- Holds the fixed bearings of a ball screw and encloses the motor coupling.
- Datum: screw axis and motor-side face; positions are (across, up) or (across, distance back).
- Below: land 29 under the axis in a channel 61 wide. M5 screws from below at (±22.5, 18 and 60); 4 mm dowels, 4 proud, at (-25.5, 9) and (25.5, 69).
- Motor side: M4 screws at (±25, 16.5) and (±16.1, -23.9); 4 mm dowels at (±25, -14).
- Bearing pair: 28 outside, 15.5 to 16 wide, front at 58.6. A plate with M3 screws at (±12.5, ±12.5) must clamp it, with 5.2 kN.
- M3 buffer screws at (±20.5, 0) on the back; the buffers press there with 1,450 N together.
- Cover: rests 20 above the axis, M4 screws at (±25, 66).
- Coupling: 30 diameter, tightened from above.
- Lock nut on the screw: 22 across flats, 45.9 to 53.9 back, then a collar of 16 diameter up to the bearings. The nut is tightened from the front, its set screw from above.
- Thrust: 1.2 kN either way. Length: 80 at most.
- 1,500 a year.

Bearings, motor and base all locate on this piece, so it is a solid 6061-T6 block, 60 × 74 × 49 mm, milled on four sides and anodised.

From the front, a 35 mm bore 56 mm deep leaves 2.5 mm round the coupling. A window 24 × 50 mm in the top lets a key reach the coupling's screws.

From the back, the H7 bearing seat is 15.4 mm deep. Even the narrowest pair stands 0.1 mm proud, so the plate always clamps the rings. A web 2.6 mm thick with a 22 mm bore forms the shoulder. Clamp and thrust together shear it at (5,200 + 1,200) / (π × 28 × 2.6) = 28 MPa. Bending, with a lever of about 1.5 mm, gives 6 × 6,400 × 1.5 / (π × 28 × 2.6²) = 97 MPa, well below the alloy's yield.

The dowels for the motor's flange are pressed in here. The holes over the base's dowels are 4.02 mm, so the housing can be lifted off and put back in line.

The part in FreeCAD (millimetres):

```python
"""Housing.

x runs across, y back from the motor-side face, z up from the underside of the base:
the screw axis lies at z = 42, the housing's own underside at z = 13.
"""

import math
import FreeCAD as App
import Part
from FreeCAD import Vector

PITCH = {3: 0.5, 4: 0.7, 5: 0.8, 6: 1}
edge_break = 0.4
lead_in = 0.5
axis_z = 42  # the screw above the underside of the base
floor_z = 13
bolt_x = 22.5
pin_x = 25.5
flange_t = 12
upper_screw_x, upper_screw_z = 25, 58.5
lower_screw_r, lower_screw_angle = 28.8, 34  # from the screw axis, and from straight down
dowel_x = 25
dowel_z = 28
dowel_in = 6
dowel_press, dowel_slip, dowel_hole_depth = 3.98, 4.02, 5  # reamed in the piece that keeps the dowel, and in the one that lifts off
housing_w, housing_len, deck_z, saddle_r = 60, 74, 62, 0.8
coupling_bore, coupling_depth, mouth_chamfer = 35, 56, 1.5
window_w, window_len, window_r, window_depth = 24, 50, 5, 10
web_bore = 22  # shoulder of the fixed bearings
housing_bolts_y, housing_pins_y = (18, 60), (9, 69)
cover_screw_x, cover_screw_y = 25, 66
fixed_od, bearing_w = 28, 8  # matched 7001 pair, back to back: the lock nut closes the gap ground between its inner rings, which sets the preload
retainer_pitch = 25
retainer_gap = 0.6  # the outer rings stand proud by this, more than ISO 492 lets a matched pair be under its width; the retainer clamps them face on face, so the balls feel none of its force
front_buffer_x = 20.5
housing_end = flange_t + housing_len
bearing_end = housing_end + retainer_gap
bearing_y = bearing_end - 2 * bearing_w
seat_depth = housing_end - bearing_y


def pairs(*points):
    """Each point and its mirror image in x."""
    return [(side * x, other) for x, other in points for side in (-1, 1)]


flange_holes = pairs((upper_screw_x, upper_screw_z), (lower_screw_r * math.sin(math.radians(lower_screw_angle)), axis_z - lower_screw_r * math.cos(math.radians(lower_screw_angle))))
dowel_holes = pairs((dowel_x, dowel_z))
retainer_holes = pairs((retainer_pitch / 2, axis_z - retainer_pitch / 2), (retainer_pitch / 2, axis_z + retainer_pitch / 2))
front_buffer_holes = pairs((front_buffer_x, axis_z))
housing_bolts = pairs(*[(bolt_x, y) for y in housing_bolts_y])
housing_pins = list(zip((-pin_x, pin_x), housing_pins_y))
flange_tap = 10
bolt_tap = 11.5
cover_tap = 9
small_tap = 7.5
ON_AXIS = [(0, axis_z)]


# Each place is a point on a face and the direction into the material.
def front(y, points):
    """Places on a face that looks toward the motor."""
    return [(Vector(x, y, z), Vector(0, 1, 0)) for x, z in points]


def rear(y, points):
    """Places on a face that looks away from the motor."""
    return [(Vector(x, y, z), Vector(0, -1, 0)) for x, z in points]


def top(z, points):
    return [(Vector(x, y, z), Vector(0, 0, -1)) for x, y in points]


def under(z, points):
    return [(Vector(x, y, z), Vector(0, 0, 1)) for x, y in points]


def drill_depth(size, depth):
    """How deep the core hole runs under a blind thread."""
    return depth + 2.5 * PITCH[size]


def tapped(shape, places, size, depth):
    """A blind thread with its chamfer and core hole, at each place."""
    shape = bored(shape, places, size, depth, edge_break)
    return shape.cut([Part.makeCylinder((size - PITCH[size]) / 2, drill_depth(size, depth), point, inward) for point, inward in places])


def bored(shape, places, d, depth, mouth=lead_in):
    """A bore with a lead-in chamfer, at each place."""
    shape = shape.cut([Part.makeCylinder(d / 2, depth, point, inward) for point, inward in places])
    return shape.cut([Part.makeCone(d / 2 + mouth, d / 2, mouth, point, inward) for point, inward in places])


def rounded_block(width, length, height, radius, corner):
    """A box with its upright edges rounded."""
    block = Part.makeBox(width, length, height, corner)
    middle = corner.z + height / 2
    return block.makeFillet(radius, [e for e in block.Edges if abs(e.CenterOfMass.z - middle) < 1e-6])


def saddle(length):
    """The plain block, from the base's land up to the cover."""
    block = rounded_block(housing_w, length, deck_z - floor_z, saddle_r, Vector(-housing_w / 2, 0, floor_z))
    rims = [e for e in block.Edges if min(abs(e.CenterOfMass.z - z) for z in (floor_z, deck_z)) < 1e-6]
    return block.makeChamfer(edge_break, rims)


housing = saddle(housing_len)
housing = bored(housing, front(0, ON_AXIS), coupling_bore, coupling_depth, mouth_chamfer)
housing = housing.cut(Part.makeCylinder(web_bore / 2, housing_len, Vector(0, 0, axis_z), Vector(0, 1, 0)))
housing = bored(housing, rear(housing_len, ON_AXIS), fixed_od, seat_depth)  # H7 for the 7001 pair

# window to the coupling's screws
window = rounded_block(window_w, window_len, window_depth, window_r, Vector(-window_w / 2, coupling_depth - window_len, deck_z - window_depth))
housing = housing.cut(window)

housing = tapped(housing, front(0, flange_holes), 4, flange_tap)
housing = bored(housing, front(0, dowel_holes), dowel_press, dowel_in, edge_break)
housing = tapped(housing, rear(housing_len, retainer_holes + front_buffer_holes), 3, small_tap)
housing = tapped(housing, top(deck_z, pairs((cover_screw_x, cover_screw_y))), 4, cover_tap)
housing = tapped(housing, under(floor_z, housing_bolts), 5, bolt_tap)
housing = bored(housing, under(floor_z, housing_pins), dowel_slip, dowel_hole_depth, edge_break)

result = housing.removeSplitter()
Part.show(result)
```
